A motor is lifted by a standard M8 eye bolt, whose thread is 13 mm long under a collar 20 mm across. The aluminium wall it screws into is only 8.5 mm thick, and right behind the wall sits the stator, which the bolt must not touch. The threaded hole goes through, so water could follow it inside.

The part goes between wall and collar. Round the thread, in the same gap, sits a rubber ring, 12.5 mm outside and 6 mm high when free, which has to be squeezed to seal.

The eye takes up to 1,400 N, and the bolt is tightened firmly. Rain doesn't reach it, but splashes and dust do. We need 3,000 a year.

The height follows from the bolt: 13 mm of thread less 5 mm of spacer leaves 8 mm in the wall, so the tip ends 0.5 mm short of the stator and nearly the whole wall holds thread. The same 5 mm squeezes the 6 mm rubber ring by 1 mm, and then stops, so the bolt tightens metal on metal.

The bore is 14 mm, which gives the rubber room to spread as it is pressed. The outside is 21 mm, so the eye's 20 mm collar is supported right to its edge.

A plain ring like this is quickest turned from bar, in 11SMnPb30. Steel also takes the rubbing of the collar as the bolt is tightened, which would score the softer aluminium. It hardly spreads the pressure, as the ring is barely wider than the collar: within its chamfers it stands on 148 mm² of wall. With 10 kN from the bolt that makes 68 N/mm², and the wall's 6063-T6 yields only at about 170. It stands in the open, so it is painted all over, with 0.4 mm chamfers to help the paint hold on the edges.

The part in build123d (millimetres):

```python
"""Eye spacer."""

from build123d import *

EYE_SPACER_D = 21
EYE_SPACER_H = 5


def outline(points, plane=Plane.XY):
    """A closed sketch through points; a third number rounds that corner."""
    if sum(a[0] * b[1] - b[0] * a[1] for a, b in zip(points, [*points[1:], points[0]])) < 0:
        points = points[::-1]
    with BuildSketch() as sketch:
        with BuildLine():
            Polyline([p[:2] for p in points], close=True)
        make_face()
        for p in points:
            if len(p) > 2:
                fillet(sketch.vertices().sort_by_distance((p[0], p[1], 0))[0], p[2])
    return plane * sketch.sketch.face()


def half_section(points):
    """The sketch of a round piece: radius and height."""
    return outline(points, Plane.XZ)


def ring_section(bore, d, length, edge=0.4):
    a, b = bore / 2, d / 2
    return half_section([(a + edge, 0), (b - edge, 0), (b, edge), (b, length - edge), (b - edge, length), (a + edge, length), (a, length - edge), (a, edge)])


EYE_SPACER = (14, EYE_SPACER_D, EYE_SPACER_H)

with BuildPart() as part:
    revolve(ring_section(*EYE_SPACER), Axis.Z)

result = part.part
```
